A folding catch net has an upright pole hinged on each side arm. A pair of these cheeks, one on either face of the tubes, makes each hinge; that is 4,000 a year.

Take the first arm bolt as zero, X outward along the arm, Y square to it and upward. All bolts are M5.

- Arm, a 14 mm tube: bolts at (0, 0) and (38, 0)
- Upright, also 14 mm: pivot at (20, 20)
- Stop that the open upright leans on: bolt at (39.8, 45.5)
- Removable 5 mm pin that locks it from the other side: (19.0, 51.5)

The upright reaches 650 beyond its pivot. Someone may push its top sideways, along the cheek's plane, with 20 N. The frame lives indoors and is handled daily, so no sharp corners.

The push at the pole's top has a long lever: 20 N x 650 mm, held 30 mm from the pivot, is 433 N on the stop or the lock pin. Two cheeks share it, 217 N each. In 2 mm sheet that presses a 5 mm pin's hole with about 22 N/mm², which soft aluminium stands easily.

So the cheek is a flat piece of 2 mm 5052, laser cut with all five holes in one go. Nothing is folded, and the same piece serves both faces and both sides of the net.

The outline is a five-sided plate drawn round the holes, with at least 5 mm of metal left beside each and 5 mm radii at the corners. Its inner edge slants from the arm up to the lock pin, as there is nothing to hold in that corner.

Bolt holes are 5.3 mm. The lock pin's is 5.25, so that it slides by hand but lets the pole rattle little. Powder coating follows tumbling.

The model, in CadQuery:

```python
"""Corner cheek. Two of these hold an upright on its arm.
X is counted from the arm's own pivot, so the first arm bolt, the brief's zero, stands at (630, 0)."""

from math import cos, radians, sin
import cadquery as cq

SHEET = 2
POLE_D = 14
ARM_RISE = 16
STOP_D = 10
CORNER_BOLTS = (630, 668)
UPRIGHT_PIVOT = (650, 20)
UPRIGHT_STOP = 30


def turned(point, angle, about=(0, 0)):
    c, s = cos(radians(angle)), sin(radians(angle))
    return about[0] + point[0] * c - point[1] * s, about[1] + point[0] * s + point[1] * c


STOP_OFF = (POLE_D + STOP_D) / 2
CHEEK_HOLES = [*((u, 0) for u in CORNER_BOLTS), UPRIGHT_PIVOT, turned((STOP_OFF, UPRIGHT_STOP), -ARM_RISE, UPRIGHT_PIVOT)]
LOCK_AT = turned((-(POLE_D + 5) / 2 - 0.1, UPRIGHT_STOP), -ARM_RISE, UPRIGHT_PIVOT)  # a pin opposite the stop holds the upright against the mesh's pull

(inner, _), (outer, _), pivot, stop = CHEEK_HOLES
cheek = (
    cq.Workplane("XY")
    .polyline([(inner - 10, -8), (outer + 10, -8), (stop[0] + 9, stop[1] + 8), (LOCK_AT[0] - 7, LOCK_AT[1] + 11), (inner - 10, 5)])
    .close()
    .extrude(SHEET)
    .edges("|Z")
    .fillet(5)
    .faces(">Z")
    .workplane(origin=(0, 0, SHEET))
    .pushPoints(CHEEK_HOLES)
    .hole(5.3)
    .pushPoints([LOCK_AT])
    .hole(5.25)
)

result = cheek
```
